Beside a fire monitor's nozzle, in spray and weather, a flame sensor looks along the jet, and this housing holds it under a flat arm. Downward from the arm's underside and on one axis come a lens tube's M10 × 1 stem, which reaches 10 mm below the arm and must draw the housing up against it, then the potted sensor, 24 mm in diameter and 16 mm long with its eye toward the lens, and last a 2 mm sheet lid with a 9 mm hole for the cable's bush. Water that gets down the lens tube or round the sensor's face must not reach the cable side; production is 300 a year.

The parts lie on one axis, so the block is a stack: thread on top, sensor below, lid under that.

I mill it from 6061-T6, 36 × 32 × 27 mm, and anodise it black. The top 9.85 mm is threaded M10 × 1 for the lens tube, which clamps the arm between itself and the block and needs no other screws.

From below, a 24.2 mm bore takes the sensor with 0.1 mm all round. It is 17.15 mm deep for a 16 mm sensor. The last 1.15 mm holds a 20 × 1.5 mm O-ring between the sensor's face and the bore's floor, squeezed by 23 % when the lid pushes the sensor home.

Four M3 threads, 8 mm deep at ±14 and ±12 mm, hold the lid. They sit in the corners, where 4.8 mm of metal separates them from the bore. The thinnest wall beside the sensor is 3.9 mm.

The model, in CadQuery:

```python
"""Sensor block. z rises from the face that the lid closes; the arm's underside lies at z = 27."""

import cadquery as cq

FACE_GLAND_H = 1.15
BLOCK_L = 36
BLOCK_W = 32
BLOCK_H = 27
EYE_D = 24
EYE_L = 16
BLOCK_SCREWS = [(x, y) for x in (-14, 14) for y in (-12, 12)]
PITCH = {3: 0.5, 4: 0.7, 5: 0.8, 6: 1, 8: 1.25, 10: 1.5}


def bore(body, d, depth, points=((0, 0),)):
    return body.faces("<Z").workplane(origin=(0, 0, 0)).pushPoints(points).hole(d, depth)


def tapped(body, size, depth, points):
    body = bore(body, size, depth, points)
    return bore(body, size - PITCH[size], depth + 2 * PITCH[size], points)


EYE_SEAT = EYE_L + FACE_GLAND_H

block = (
    cq.Workplane("XY")
    .box(BLOCK_L, BLOCK_W, BLOCK_H, centered=(True, True, False))
    .edges("|Z")
    .fillet(2)
    .faces("<Z")
    .workplane(origin=(0, 0, 0))
    .pushPoints([(0, 0)])
    .hole(10)
)
block = bore(block, EYE_D + 0.2, EYE_SEAT)
block = tapped(block, 3, 8, BLOCK_SCREWS)

result = block
```
